Close the rear of a robot joint over its drive board. Depths run rearward from the motor housing's rear face; x and y are from the axis.

- Housing: 90 mm outside. An 86.94 mm rim on it, 2.7 mm high, centres the cover.
- Four M2.5 pillars on an 81 mm circle at 90, 170, 250 and 330° end at 12.7 mm.
- Cable tube bearing, 30 × 37 × 4 mm, from 12.7 mm.
- Board parts reach 13.5 mm, except two power plugs, 10.2 × 5.2 mm, turned 122°, at (-17.5, 20.1) and (-11.7, 23.7), which reach 19 mm.
- Access from behind to sockets at (-4.1, 24.7) and (2.1, 25.5), both 5.5 × 3.2 mm, turned 97°; (11, 25.3), 6 × 2.9 mm, turned 60°; (16.3, 21.4), 4 × 2.9 mm, turned 51°; and (29.9, 7.5), 5 × 2.9 mm, turned 51°. The last takes a 6 mm wide plug.
- A soft pad, 15.6 × 17 mm at (-27.8, 3.5), brings 3 W and needs a flat face at 14.5 mm.
- Two lamps on the board, at radius 33.2 mm, 290°, and radius 28.8 mm, 353°, are to be seen from behind.
- Dry rooms. 1,000 per year.

The cover is also the heat sink for 3 W, so it is aluminium 6061-T6: a cup turned from tube, with rim and bearing seat in one chucking so that the tube runs true. The inside, windows and screw places are milled.

The wall is 1.5 mm and the floor 2 mm. The floor's inner face at 14.5 mm clears the tallest enclosed parts by 1 mm and meets the pad.

The bearing is 4 mm wide, more than the floor, so a 39 mm boss carries it and stands 1 mm out at the rear. A 34.5 mm lip stops the bearing.

Four lugs reach 1.8 mm down from the floor to the pillars. They give depth for counterbores of 2.6 mm, which sink the M2.5 heads, with 1.2 mm left under each.

Three windows serve the connectors: one for power and CAN, one for the two sockets beside them, and one of 8.8 × 6.8 mm for the single socket. Two 2 mm holes show the lamps.

The model, in CadQuery:

```python
"""Rear cover."""

from math import cos, hypot, radians, sin
import cadquery as cq

BARREL_D = 90
PLATE_T, SPLINE_T, NECK_L, RING_W, BRIM_T = 3.5, 9, 3.2, 18.6, 3
HOUSING_L = 25.8
COVER_L = 16.5
BOSS_H = 1
Z_INNER = PLATE_T + SPLINE_T
Z_RING = Z_INNER + NECK_L
Z_BRIM = Z_RING + RING_W
Z_HOUSING = Z_BRIM + BRIM_T
Z_COVER = Z_HOUSING + HOUSING_L
EDGE, LEAD = 0.3, 0.5  # broken edge, lead-in
MOUTH = 0.5  # a chamfered hole is so much wider at its face
CLEAR = {2: 2.4, 2.5: 2.9, 3: 3.4, 4: 4.5}
TUBE_D = 30
TUBE_BEARING = (TUBE_D, 37, 4)  # 6706
BONDED = 0.02  # play of the bearing's outer ring, which is set in retaining compound
CARRIER_RIM_T = 2.7
Z_DECK = Z_COVER + CARRIER_RIM_T
COVER_BORE, COVER_T, BOSS_D, COVER_LIP_D = 87, 2, 39, 34.5
COVER_PCD, COVER_SCREWS_AT, COVER_POCKET_D, COVER_POCKET_H = 81, (90, 170, 250, 330), 5, 2.6
PILLAR_L = 10
LUG_R = 3.8
LUG_BLEND = 4.5
LAMP_HOLE_D, LAMP_HOLES = 2, ((33.2, 290), (28.8, 353))  # radius, angle
WINDOW_R = 1.6
POWER_WINDOW = ((-24.3, 23.4), (-17.4, 12.5), (-6, 19.7), (6.1, 21.3), (4.6, 31.3), (-7.2, 29.1), (-12.4, 31.2))
BUS_WINDOW = ((7.1, 22.6), (12.9, 19.5), (17.7, 15.5), (21.9, 20.8), (16.3, 25.4), (15.4, 27.9), (9.9, 30.2))
SERVICE_WINDOW, SERVICE_WINDOW_AT = (8.8, 6.8, 2.2), (29.9, 7.5, 51)
Z_LUG = Z_DECK + PILLAR_L
LUG_Z, COVER_FLOOR, TUBE_SEAT_D = Z_LUG - Z_COVER, COVER_L - COVER_T, TUBE_BEARING[1] + BONDED
COVER_OUTSIDE = [(BARREL_D, 0, 0.2), (BARREL_D, COVER_L, LEAD), (BOSS_D, COVER_L), (BOSS_D, COVER_L + BOSS_H, 0.4)]
COVER_INSIDE = [(COVER_BORE, 0, EDGE), (COVER_BORE, LUG_Z), (TUBE_SEAT_D, LUG_Z, EDGE), (TUBE_SEAT_D, LUG_Z + TUBE_BEARING[2]),
                (COVER_LIP_D, LUG_Z + TUBE_BEARING[2]), (COVER_LIP_D, COVER_L + BOSS_H, 0.4)]


def polar(r, angle):
    return r * cos(radians(angle)), r * sin(radians(angle))


def outline(corners):
    """Points (radius, z) round a closed section, with its chamfers."""
    points = []
    for k, (d, z, *cut) in enumerate(corners):
        if not cut:
            points.append((d / 2, z))
            continue
        for d1, z1, *_ in (corners[k - 1], corners[(k + 1) % len(corners)]):
            share = cut[0] / hypot((d1 - d) / 2, z1 - z)
            points.append((d / 2 + (d1 - d) / 2 * share, z + (z1 - z) * share))
    return points


def cover_hollow():
    """The cover's inside, round its four screw lugs."""
    lugs = [cq.Location((*polar(COVER_PCD / 2, a), 0), (0, 0, a)) for a in COVER_SCREWS_AT]
    sketch = (
        cq.Sketch()
        .circle(COVER_BORE / 2)
        .push(lugs)
        .circle(LUG_R, mode="s")
        .reset()
        .vertices("not >X")  # all but the start of the bore's circle
        .fillet(LUG_BLEND)
        .reset()
        .circle(BOSS_D / 2, mode="s")
        .reset()
    )
    return cq.Workplane(origin=(0, 0, LUG_Z)).placeSketch(sketch).extrude(COVER_FLOOR - LUG_Z)


def cover_windows():
    width, height, corner_r = SERVICE_WINDOW
    x, y, angle = SERVICE_WINDOW_AT
    service = (
        cq.Workplane(origin=(x, y, COVER_FLOOR))
        .transformed(rotate=(0, 0, angle))
        .rect(width, height)
        .extrude(COVER_T)
        .edges("|Z")
        .fillet(corner_r)
    )
    power, bus = (
        cq.Workplane(origin=(0, 0, COVER_FLOOR)).polyline(window).close().extrude(COVER_T).edges("|Z").fillet(WINDOW_R)
        for window in (POWER_WINDOW, BUS_WINDOW)
    )
    return power, bus, service


cover = (
    cq.Workplane("XZ")
    .polyline(outline(COVER_OUTSIDE + COVER_INSIDE[::-1]))
    .close()
    .revolve(360, (0, 0, 0), (0, 1, 0))
    .cut(cover_hollow())
)
for window in cover_windows():
    cover = cover.cut(window)

screws = [polar(COVER_PCD / 2, a) for a in COVER_SCREWS_AT]
cover = (
    cover.copyWorkplane(cq.Workplane(origin=(0, 0, COVER_L)))
    .pushPoints(screws)
    .cskHole(COVER_POCKET_D, COVER_POCKET_D + MOUTH, 90, depth=COVER_POCKET_H)
    .pushPoints(screws)
    .hole(CLEAR[2.5])
    .pushPoints([polar(r, a) for r, a in LAMP_HOLES])
    .cskHole(LAMP_HOLE_D, LAMP_HOLE_D + MOUTH, 90, depth=COVER_T)
)

result = cover
```
